This part carries surge current between the rear face of a varistor disc and a contact blade, inside a potted plug.

The disc is 32 mm square with a silvered, solderable face. From its centre, x runs along the plug and z up. The blade's foot is copper, 7 mm wide, centred on x = -11.4 mm. It is sunk slightly into the tray's lower wall, whose face is at z = -17.8 mm, and its top is at z = -16.9 mm. Its end face is tinned and level with the disc's rear face.

The tray's rim stands 1.75 mm above the disc's face. Resin must cover your part by at least 0.5 mm and stay below the rim. The tray is clear between x = -15.3 and 15.3 mm.

A surge is 30 kA, 8/20 µs, which amounts to about 12,600 A²s. In normal service only a slight leakage flows. Air round the plug reaches 80 °C. Yearly need: 180,000.

Disc and blade foot end in the same plane, so a flat piece joins them without a bend. It is blanked from 0.6 mm copper strip and tinned for soldering. That thickness leaves 1.15 mm under the rim for the resin.

A plate 24 mm square lies on the disc and spreads the surge over 576 mm². From it a tail, 7 mm wide like the blade's foot, runs down past the disc's edge to z = -17.7 mm. There it covers the end of the foot over a height of 0.8 mm.

The tail's section is 7 x 0.6 = 4.2 mm². A surge warms it by 1.7e-8 x 12,600 / (3.45e6 x (4.2e-6)²), about 4 K.

The blade sits so far out that the tail stands 2.9 mm beyond the plate's side. If it stopped at the plate's lower edge, only 4.1 mm of width would connect them. So it also runs 6 mm up beside the plate and joins it there.

The model, in OpenSCAD:

```openscad
// Rear electrode. Here z starts at the plug's underside: the disc's centre is at x = 0, z = VARISTOR_Z, and its rear face at y = REAR_Y.

$fn = 96;

PLAY = 0.1;
KERB_H = 3.1;
WEB_Y = 0.5;  // half the thickness of the tray's floor, which has y = 0 in its middle
BLADE_X = 11.4;
BLADE_W = 7;
RIM = 1;
HOLLOW_H = KERB_H + PLAY;
TRAY_Z = HOLLOW_H + RIM + 0.1;
VARISTOR_T = 4.4;
VARISTOR_Z = 22.1;
REAR = 24;
PLATE_T = 0.6;
REAR_Y = WEB_Y + PLATE_T + VARISTOR_T;
TAIL_X = [-BLADE_X - BLADE_W / 2, -BLADE_X + BLADE_W / 2];

// A rectangle, by its edges.
module rect(u0, u1, v0, v1) {
    translate([u0, v0])
        square([u1 - u0, v1 - v0]);
}

// Rounds every corner, outer and inner.
module round_corners(r) {
    offset(r = r)
        offset(r = -2 * r)
            offset(delta = r)
                children();
}

module rear_outline() {
    round_corners(PLATE_T / 2) {
        translate([0, VARISTOR_Z])
            square(REAR, center = true);
        rect(TAIL_X[0], TAIL_X[1], TRAY_Z + PLAY, VARISTOR_Z - REAR / 4);
    }
}

module electrode() {
    translate([0, REAR_Y + PLATE_T, 0])
        rotate([90, 0, 0])
            linear_extrude(height = PLATE_T)
                rear_outline();
}

electrode();
```
